Design the anchor between a cap and the glove's cloth. One sits at each end of every finger's air bellows.

Datum: the cap's lips are centred at x = 0, and heights are from the cloth. The bellows' axis is at 13 mm. Its folds, 22 mm across, end at x = -4; from there to the middle of the lips it is 13.6 mm in diameter, and its closed end swells to 15 mm from x = 2.9 to 6.5. The cap's legs leave 16.4 mm between them. Each leg has a lip 5.6 mm long and 2 mm high, reaching in to 7.35 mm from the centre line. Two keels, 4 mm either side of centre, come down from x = 6.8 outward and need a sole at 1.2 mm. The cap ends at x = 11, and near the cloth the inside of its end wall is at x = 9.3. A bulkhead in it, from x = 1.5 to 2.8, comes down to 8.5 mm.

The cap thrusts along x with 34 N and lifts at its lips with 55 N. Suction presses the bellows down toward the cloth, and it may push sideways with 11 N. The cloth is 2 mm neoprene, flat when this part goes on and flexing in use. 300,000 a year.

The cloth is flat and bare when this part is fitted, so I sew it on like a button. Four 1.4 mm eyes, 4.8 by 8 mm apart, suit a button machine. No needle has to come near the bellows later.

It is moulded in PA6. Two rails, 16.2 mm over their outsides and 4 mm high, have pockets for the lips. The pocket ends take the 34 N thrust. A 2 mm bar ties the rails together against the 55 N lift, which would otherwise bend the 1.2 mm floor.

On the bar stands a saddle with a radius of 6.9 mm, 0.1 mm larger than the bellows. Its horns rise to 9.5 mm, so it carries the bellows clear of the cloth and takes the side push into the shoe, not into the cap's legs.

The floor runs on as a toe to x = 9, tapering to 10 mm wide, for the keels to lean on.

The part in FreeCAD (millimetres):

```python
"""End shoe. Its toe is the sole on which a cap leans.
The origin is on the bellows' axis, and z points to the cloth, which lies at z = 13. The holder in the comments is the cap."""

import math
import FreeCAD as App
import Part
from FreeCAD import Vector

CUFF_R = 6.6  # outside the inlet cuff and the roots
HOLDER_LENGTH = 8
FOOT = 13  # from the axis to the cloth
ROOM_R = 8.2  # inside a holder
SNAP_PLAY = 0.1  # between a holder and its shoe or the bellows
LEAD_IN = 0.3
SEAT_D = 12.2
SPIGOT_D = 12.6
LAND_R = CUFF_R + (SPIGOT_D - SEAT_D) / 2  # outside the plain lands between the folds, and the cuff once it is stretched over its spigot
SHOE_FLOOR, SHOE_H, SHOE_RAIL, SHOE_BAR = 1.2, 4, 2, 2
SHOE_HALF, FLOOR_Z, RAIL_Z = ROOM_R - SNAP_PLAY, FOOT - SHOE_FLOOR, FOOT - SHOE_H
TOE_END, TOE_W = 9, 10  # of an end shoe
SADDLE_W, SADDLE_H = 14.4, 5.5  # on a shoe's bar
LIP_END, LIP_H, CATCH, CATCH_RAKE = 2.8, 2, 0.75, 0.15  # a holder's lips: half length, height, how far they catch, and their hook
CATCH_ROOM = 0.25  # over a lip in its pocket, so that its hook gets past the rail's edge
EYES_ALONG, EYES_ACROSS = 4.8, 8  # a shoe has four eyes, like a button
DRAFT = 1
EYE_D = 1.4


def polygon(points):
    return Part.makePolygon(points + points[:1])


def bar_along_x(section, half):
    """A prism with a section of (y, z) points, from x = -half to x = half."""
    wire = polygon([Vector(-half, y, z) for y, z in section])
    return Part.Face(wire).extrude(Vector(2 * half, 0, 0))


def catch_section(play, sole):
    """Across the pocket in a shoe for a holder's lip, with play. Its top is raked, so that a pull draws the lip in."""
    inner, outer, top = SHOE_HALF - CATCH - play, ROOM_R + 0.2, FOOT - LIP_H - CATCH_ROOM
    return [(inner, top - CATCH_RAKE), (outer, top), (outer, sole), (inner, sole)]


def catches(play, sole):
    pocket = bar_along_x(catch_section(play, sole), LIP_END + play)
    return pocket.fuse(pocket.mirror(Vector(0, 0, 0), Vector(0, 1, 0)))


top, rail = RAIL_Z, SHOE_HALF - SHOE_RAIL
half = [(rail, FLOOR_Z), (rail + 0.1, top), (SHOE_HALF - CATCH - SNAP_PLAY, top), (SHOE_HALF, top + 2 * CATCH), (SHOE_HALF, FOOT)]
shoe = bar_along_x(half + [(-y, z) for y, z in half[::-1]], HOLDER_LENGTH / 2)

bar_w = 2 * rail + SHOE_RAIL / 2
shoe = shoe.fuse(Part.makeBox(SHOE_BAR, bar_w, SHOE_H, Vector(-SHOE_BAR / 2, -bar_w / 2, top)))
shoe = shoe.cut(catches(SNAP_PLAY, FOOT + 1))

side = [(HOLDER_LENGTH / 2, SHOE_HALF - CATCH), (TOE_END, TOE_W / 2)]
toe = polygon([Vector(x, -y, FLOOR_Z) for x, y in side] + [Vector(x, y, FLOOR_Z) for x, y in side[::-1]])
shoe = shoe.fuse(Part.Face(toe).extrude(Vector(0, 0, SHOE_FLOOR)))


def saddle_outline(inset, z):
    x, y = SHOE_BAR / 2 - inset, SADDLE_W / 2 - inset
    return polygon([Vector(-x, -y, z), Vector(x, -y, z), Vector(x, y, z), Vector(-x, y, z)])


inset = SADDLE_H * math.tan(math.radians(0.7 * DRAFT))
saddle = Part.makeLoft([saddle_outline(0, top), saddle_outline(inset, top - SADDLE_H)], True, True)
# the two lowest edges along x
ends = [e for e in saddle.Edges
        if abs(e.CenterOfMass.z - (top - SADDLE_H)) < 1e-4 and abs(e.CenterOfMass.y) > SADDLE_W / 4]
saddle = saddle.makeChamfer(LEAD_IN, ends)
shoe = shoe.fuse(saddle).removeSplitter()

shoe = shoe.cut(Part.makeCylinder(LAND_R + SNAP_PLAY, HOLDER_LENGTH, Vector(-HOLDER_LENGTH / 2, 0, 0), Vector(1, 0, 0)))
for x in (-EYES_ALONG / 2, EYES_ALONG / 2):
    for y in (-EYES_ACROSS / 2, EYES_ACROSS / 2):
        shoe = shoe.cut(Part.makeCylinder(EYE_D / 2, 3 * SHOE_FLOOR, Vector(x, y, FOOT - 1.5 * SHOE_FLOOR)))

result = shoe.removeSplitter()
Part.show(result)
```
